A motor's angle sensor has to be turned to its zero position and then locked. Three of these parts lock it, spaced evenly round it.

Radii are from the shaft's axis, heights from the groove wall that is to be pressed. The sensor's body has a radius of 18.4 mm and a groove 2.36 mm wide, whose floor is at 17.15 mm. Pressing on the groove's inner wall holds the sensor in its seat. The casting beside it has an M3 thread at 22.5 mm. Its surface is level with the pressed wall from 25.5 mm outward, and 0.4 mm lower inside that. The groove wall's height scatters by 0.18 mm.

Screws are tightened to 0.35 N m, or about 580 N. With them loose, the sensor must turn freely. It works in dry air at up to 100 °C.

The part is a small bridge: it stands on the raised surface at one end, presses the groove's wall at the other, and the screw pulls between them. Because the casting is 0.4 mm lower under the screw, the clamp still grips when the wall sits 0.18 mm low.

A plain stamping does this, 10.2 × 10 × 2 mm with a 3.4 mm hole. The 2 mm thickness enters the 2.36 mm groove with play. The nose reaches in to 17.3 mm, so it overlaps the wall by 1.1 mm and stays 0.15 mm off the groove's floor when the screw is in the middle of its hole. The hole's play of 0.2 mm lets a loose clamp touch the floor, but nothing presses it there, so the sensor still turns.

With the wall level, about 580 × 3 / 7.1 = 245 N reaches the groove. With it low, the nose's tip presses, with 580 × 3 / 8.2 = 210 N. With it high, the clamp stands on its heel's end, and 580 × 5 / 9.1 = 320 N reaches the groove. Across the hole this largest force bends the clamp with 320 × 4.1 / 4.4 = 300 MPa, so I choose normalised C45, which yields at about 340 MPa, over a softer steel. It is tumbled and zinc-plated. The heel's corners have a 2 mm radius, the nose's 0.8 mm.

The model, in FreeCAD:

```python
"""Resolver clamp. Its origin lies on the screw's axis, its nose points along -X to the shaft, and its face at z = 2 presses the groove's wall."""

import FreeCAD as App
import Part
from FreeCAD import Vector

M3_CLEAR = 3.4
CLAMP_W = 10
CLAMP_T = 2
CLAMP_NOSE = 5.2
CLAMP_HEEL = 5


def upright_edges(shape, x):
    """The edges along Z at the given x."""
    return [
        e for e in shape.Edges
        if abs(e.CenterOfMass.x - x) < 1e-4 and abs(e.CenterOfMass.z - CLAMP_T / 2) < 1e-4
    ]


clamp = Part.makeBox(CLAMP_HEEL + CLAMP_NOSE, CLAMP_W, CLAMP_T, Vector(-CLAMP_NOSE, -CLAMP_W / 2, 0))
clamp = clamp.makeFillet(2, upright_edges(clamp, CLAMP_HEEL))
clamp = clamp.makeFillet(0.8, upright_edges(clamp, -CLAMP_NOSE))
clamp = clamp.cut(Part.makeCylinder(M3_CLEAR / 2, CLAMP_T + 2, Vector(0, 0, -1)))

result = clamp
Part.show(result)
```
